- Bottom cover of a moored profiler, removed for battery changes and trimming.
- Datum: x aft from the wire, z up from the hull's lowest point.
- Hull outline at z 225: half circle of radius 166.5 about x 184.5, then a half ellipse 338.5 long.
- It goes over a plate rim set 5.5 mm inside that outline, z 214 to 225, and past four 24 mm posts at (101, ±121) and (389, ±112), down to z 176.
- A 32 mm stay with an M10 thread ends at x 184.5, z 19.1.
- Plugs and leads hang to z 84 between x 290 and 465.
- On recovery the vehicle may rest on a flat stop plate that reaches aft only to x 170: 770 N.
- It floods and must drain; cold shrinks it. 20 needed yearly.

One bolt should release the cover, so everything hangs on the stay. I form it from 8 mm HDPE sheet over a plug: a dome 163.5 mm deep and a 61 mm skirt that widens by 3 mm a side, a draft of 2.8°. The cover has 0.31 m² of surface over an outline of 0.13 m², so the sheet thins 2.4 times, to 3.4 mm on average; the wall is drawn as 3 mm. The first cover must be measured for thin spots, above all in the skirt and round the dimple.

Round the plate's rim the skirt has 2 to 2.5 mm of play, so it can shrink in the cold without gripping. The posts clear the skirt by 2 mm too, so they only guide it on; the bolt centres it, with 0.5 mm of play all round in its hole.

The M10 bolt sits in a dimple 16 mm deep, with a 36 mm floor and walls 35° off the axis. The head therefore stays above the hull's lowest point, and the vehicle lands on the dimple's rim. The stop plate reaches only the front of that rim, so the local load there has to be tested. A 12 mm hole at x 240 drains the dome.

The part in CadQuery (millimetres):

```python
"""Lower fairing, drawn dome upward: z = 0 is where dome and skirt meet, 163.5 above the hull's lowest point, and +z points down on the vehicle."""

from math import radians, sqrt, tan
import cadquery as cq

LENGTH = 505
WIDTH = 333
NOSE_X = 18
NOSE_R = WIDTH / 2
TAIL_A = LENGTH - NOSE_R
BEAM_X = NOSE_X + NOSE_R
WALL = 3
LOWER_RIM = 225
SKIRT_TAPER = 3  # draft of the lower fairing's skirt
SKIRT_BOTTOM = NOSE_R - SKIRT_TAPER
SEAM = 0.5  # play at each trimmed edge
DIMPLE_FLOOR_D, DIMPLE_DEPTH, DIMPLE_SLOPE = 36, 16, 35  # recess for the lower fairing's bolt
DRAIN_X, DRAIN_D = 240, 12
CLEAR = {3: 3.4, 4: 4.5, 5: 5.5, 6: 6.6, 8: 9, 10: 11}


def half_plan(inset):
    """The shell's outline on the +y side, set in by inset."""
    r = NOSE_R - inset
    return (
        cq.Workplane("XY")
        .moveTo(NOSE_X + LENGTH - inset, 0)
        .ellipseArc(TAIL_A - inset, r, 0, 90)
        .threePointArc((BEAM_X - r * sqrt(0.5), r * sqrt(0.5)), (NOSE_X + inset, 0))
        .close()
    )


def plan(inset, z=0):
    r = NOSE_R - inset
    return (
        cq.Workplane("XY", origin=(0, 0, z))
        .moveTo(NOSE_X + LENGTH - inset, 0)
        .ellipseArc(TAIL_A - inset, r, 0, 90)
        .threePointArc((NOSE_X + inset, 0), (BEAM_X, -r))
        .ellipseArc(TAIL_A - inset, r, 270, 360)
        .wire()
        .val()
    )


def lower_fairing_holes():
    return (
        cq.Workplane("XY", origin=(0, 0, SKIRT_BOTTOM))
        .moveTo(BEAM_X, 0)
        .circle(CLEAR[10] / 2)
        .moveTo(DRAIN_X, 0)
        .circle(DRAIN_D / 2)
        .extrude(-2 * DIMPLE_DEPTH)
    )


def lower_fairing_form(inset, beyond=0):
    """Dome upward, as it is formed; beyond lengthens the skirt."""
    skirt = LOWER_RIM - SEAM - SKIRT_BOTTOM
    floor = SKIRT_BOTTOM - DIMPLE_DEPTH - inset
    floor_r = DIMPLE_FLOOR_D / 2 + inset * tan(radians(45 - DIMPLE_SLOPE / 2))
    dome = half_plan(inset + SKIRT_TAPER).revolve(180, (0, 0, 0), (1, 0, 0))
    sides = cq.Solid.makeLoft(
        [plan(inset + SKIRT_TAPER), plan(inset - SKIRT_TAPER * beyond / skirt, -skirt - beyond)],
        True,
    )
    dimple = cq.Solid.makeCone(floor_r, floor_r + 25 * tan(radians(DIMPLE_SLOPE)), 25)
    dimple = dimple.moved(cq.Location((BEAM_X, 0, floor), (0, 0, 45)))
    return dome.union(cq.Workplane(obj=sides)).cut(cq.Workplane(obj=dimple))


fairing = (
    lower_fairing_form(0)
    .cut(lower_fairing_form(WALL, 1))
    .cut(lower_fairing_holes())
)

result = fairing
```
